Please design the lug that holds the truck's plastic front cover to the welded steel chassis. There are four on each truck, all alike, so 800 a year.

Take the centre of the cover's M5 x 8 screw as datum. The screw comes through the cover's 3 mm wall, and your lug lies flat against the inside of that wall. The chassis side plate, 8 thick, ends 34 mm behind the screw with an upright edge. There its outer face lies 2 mm inboard of the cover's inner face. Toward the front the cover's wall closes in by 3.2 degrees, so your lug stands at that angle to the side plate.

At the upper pair, the loose cover must hang by itself while someone takes the screws out. A 16 mm peg sticks 7 mm inward from the cover, its centre 24 above the screw. The cover can be lifted by 4 mm to unhook it. It then comes off forward and down, at 17.5 degrees below level, to stay clear of the console above it. Allow 4 kg for the cover. Indoor use.

A flat plate does both jobs, so I laser-cut it from 5 mm S235 and weld its upright rear edge to the side plate. That edge stands 33.75 from the screw. With the lug at 3.2 degrees to the side plate, this leaves 0.3 for fit-up at its outer face but only 0.02 at its inner one, where a lug that binds is eased with a file. A jig holds the angle for welding: set parallel to the side plate, the lug would be 1.9 out at the screw.

The M5 thread is tapped straight into the plate. At 5 mm it has one diameter of thread, and the M5 x 8 screw just fills it after the cover's 3 mm.

The top edge rises to the middle at 20 degrees, steeper than the cover's way off, so that the lifted peg passes over it. There a round notch of radius 8.2 catches the 16 mm peg with 0.2 to spare. Its floor is 16 above the screw, just where the peg's underside hangs. The notch is less than 2 mm deep, so a lift of 4 clears it, yet the cover can't slide off by itself. Each upper lug carries about 20 N, which is nothing for this plate. All four have the notch, so there is one part to cut and none to mix up.

CAD program (build123d, mm):

```python
"""Cover lug, drawn lying flat: the screw's axis is at x = y = 0, y points up on the truck, and the face at z = 5 lies against the cover."""

import math
from functools import cache
from build123d import *

SIDE_FRONT = -168
LUG_Y = -202
LUG_T = 5
LUG_H = 36
PEG_D = 16
PEG_Z = 24
Z = Vector(0, 0, 1)


def mirrored(half):
    """A right half, from the top down, and its mirror image."""
    return half + [(-p[0], *p[1:]) for p in reversed(half) if p[0]]


def corner_edges(points, closed, shift=0):
    """Lines through points (x, y) or (x, y, radius), rounded at those with a radius, and shifted to the left."""
    spots, path = [Vector(p[0], p[1]) for p in points], []
    for k, p in enumerate(spots):
        first, last = k == 0 and not closed, k == len(spots) - 1 and not closed
        a = (spots[k + 1] - p if first else p - spots[k - 1]).normalized()
        b = a if last else (spots[(k + 1) % len(spots)] - p).normalized()
        p = p + (Z.cross(a) + Z.cross(b)) * (shift / (1 + a.dot(b)))
        if len(points[k]) == 2:
            path.append([p])
            continue
        turn = math.atan2(a.cross(b).Z, a.dot(b))
        radius = points[k][2] - math.copysign(1, turn) * shift
        run = radius * math.tan(abs(turn) / 2)
        path.append([p - a * run, p + (b - a).normalized() * (radius / math.cos(turn / 2) - radius), p + b * run])
    edges = []
    for here, there in zip(path, path[1:] + [path[0] if closed else None]):
        if len(here) == 3:
            edges.append(Edge.make_three_point_arc(*here))
        if there and (there[0] - here[-1]).length > 1e-6:
            edges.append(Edge.make_line(here[-1], there[0]))
    return edges


def upward(edges):
    face = Face(Wire(edges))
    return face if face.normal_at().Z > 0 else -face


def outline(points):
    return upward(corner_edges(points, True))


@cache
def make_cover_lug():
    half = SIDE_FRONT - LUG_Y - 0.25
    with BuildPart() as lug:
        extrude(outline(mirrored([(0, PEG_Z - PEG_D / 2 + 3.5), (half, 7), (half, -LUG_H / 2)])), LUG_T)
        Hole(2.5)   # M5
        with Locations((0, PEG_Z + 0.2)):
            Hole(PEG_D / 2 + 0.2)
    return lug.part


result = make_cover_lug()
```
